The pilot's few controls need a housing at the nose of a survey drone: an M7 push button, a 12 mm buzzer disc, a 3 mm status lamp, and a USB socket with two M2 screws 15 mm apart.

Datum: hub centre, x across, y to the tail, z = 0 at the underside of the 2 mm hub plate. The plate reaches forward as a tongue to y = -76, about 32 mm wide at its tip. Two M3 bolts at (±10, -70) come up through the housing and the tongue and also hold the front of the sensor mast. A knock on the mast puts 85 N on each, and they must stay tight for years.

Another hub plate lies at z = -25 and a dome's rim at z = +16. The mast's base plate, up to 29 mm wide there, crosses over the housing with its underside at z = +12. Spacers of 6 mm stand at (±49.5, -75). Leads leave to the rear. Expect dust, dew and thumbs. 60 a year.

Sixty a year does not pay for a mould, so I print it in PETG, standing on its floor. It is a tray 28 mm high with walls of 2.4 to 2.7 mm, open at the top and back, so it slides on from the front and the leads go straight out.

The bolts are the main problem: plastic under a mast bolt creeps and the bolt goes loose. Two 12 mm posts rise 17 mm to the tongue, each bored 6.2 mm for a metal sleeve. A recess 2 mm deep underneath takes a washer. The preload then runs through washer, sleeve and plate, and the plastic is only held in place.

The front is bowed to a 125 mm radius. A nut or disc cannot bed on a curve, so button and buzzer get flat round seats 3.6 mm thick, and the USB socket a flat pad 3.4 mm behind the face. The side walls narrow towards the back and stay clear of the spacers. A 2.4 mm hole in the floor drains dew.

The part in FreeCAD (millimetres):

```python
"""Service panel. x and y run from the hub's centre; z = 0 is the underside of the floor, 17 mm below the hub plate's underside.

ARM_Z, ROOF_Z and PANEL_Z are heights above the ground, of the arms, the hub plate's underside and this floor's underside.
"""

import FreeCAD as App
import Part
from FreeCAD import Vector

PRINT_CLEAR = 3.4
ARM_Z = 232.5
HUB_GAP, SPACER_D = 25, 6
ROOF_Z = ARM_Z + HUB_GAP / 2
PANEL_Z, PANEL_H, PANEL_FRONT, PANEL_BACK, PANEL_BOW, PANEL_WALL = 228, 28, -87, -58, 125, 2.4
PANEL_CORNER, PANEL_BACK_X, PANEL_BOLTS = (44, -79), 32, [(-10, -70), (10, -70)]
SLEEVE_L = 15
PANEL_ITEMS = {"lamp": (-11.5, 15), "buzzer": (-2, 17), "button": (7, 16), "usb": (13.6, 9)}  # degrees round the bow, height
USB_PITCH, USB_SEAT, PANEL_SEAT = 15, 3.4, 2.8  # seats: behind the front face


def both_sides(half):
    """A closed outline from its right half."""
    return [*half, *((-x, y) for x, y in reversed(half)), half[0]]


def on_panel(shape, item, out=0):
    """The shape, moved to a fitting's place on the bowed front of the service panel; its z points outward."""
    angle, height = PANEL_ITEMS[item]
    bow = App.Placement(Vector(0, PANEL_FRONT + PANEL_BOW, height), App.Rotation(Vector(0, 0, 1), angle))
    front = App.Placement(Vector(0, -PANEL_BOW - out, 0), App.Rotation(Vector(1, 0, 0), 90))
    return shape.transformed((bow * front).toMatrix())


def panel_block(inset, z):
    x, y = PANEL_CORNER
    slope = (x - PANEL_BACK_X) / (PANEL_BACK - y)
    points = both_sides([(x - 1.3 * inset + 12 * slope, y - 12), (PANEL_BACK_X - 1.3 * inset - slope * inset, PANEL_BACK + inset)])
    plan = Part.Face(Part.makePolygon([Vector(px, py, z) for px, py in points]))
    bow = Part.makeCylinder(PANEL_BOW - inset, PANEL_H, Vector(0, PANEL_FRONT + PANEL_BOW, z))
    return plan.extrude(Vector(0, 0, PANEL_H)).common(bow)


panel = panel_block(0, 0)
front_corners = [e for e in panel.Edges if e.BoundBox.ZLength > PANEL_H - 1 and e.CenterOfMass.y < PANEL_BACK - 1]
panel = panel.makeFillet(1, front_corners)
panel = panel.cut(panel_block(PANEL_WALL, PANEL_WALL))  # open under the dome

for x, y in PANEL_BOLTS:
    post_h = ROOF_Z - PANEL_Z
    panel = panel.fuse(Part.makeCylinder(6, post_h, Vector(x, y, 0))).removeSplitter()  # posts under the upper plate's tongue
    panel = panel.cut(Part.makeCylinder(SPACER_D / 2 + 0.1, post_h + 2, Vector(x, y, -1)))
    panel = panel.cut(Part.makeCylinder(4.7, ROOF_Z - SLEEVE_L - PANEL_Z, Vector(x, y, 0)))  # the washer's seat

panel = panel.cut(Part.makeCylinder(1.2, PANEL_WALL, Vector(0, -79, 0)))  # drain

for item, bore in (("button", 7.4), ("buzzer", 5.5)):
    boss_h = PANEL_SEAT + 0.8
    boss = Part.makeCylinder(6.5, boss_h, Vector(0, 0, -boss_h))
    panel = panel.fuse(on_panel(boss, item, 0.8)).removeSplitter()
    panel = panel.cut(on_panel(Part.makeCylinder(bore / 2, 6, Vector(0, 0, -5)), item, 0.8))

panel = panel.cut(on_panel(Part.makeCylinder(PRINT_CLEAR / 2, 5, Vector(0, 0, -4)), "lamp"))

seat = Part.makeBox(20, 9, USB_SEAT - 1, Vector(-10, -4.5, -USB_SEAT))  # flat seat of the socket
panel = panel.fuse(on_panel(seat, "usb")).removeSplitter()
panel = panel.cut(on_panel(Part.makeBox(9.4, 4.4, 8, Vector(-4.7, -2.2, -4)), "usb"))
for x in (-USB_PITCH / 2, USB_PITCH / 2):
    panel = panel.cut(on_panel(Part.makeCylinder(1.2, 5, Vector(x, 0, -4)), "usb"))
    panel = panel.cut(on_panel(Part.makeCylinder(2.2, 2, Vector(x, 0, -0.6)), "usb"))

result = panel
Part.show(result)
```
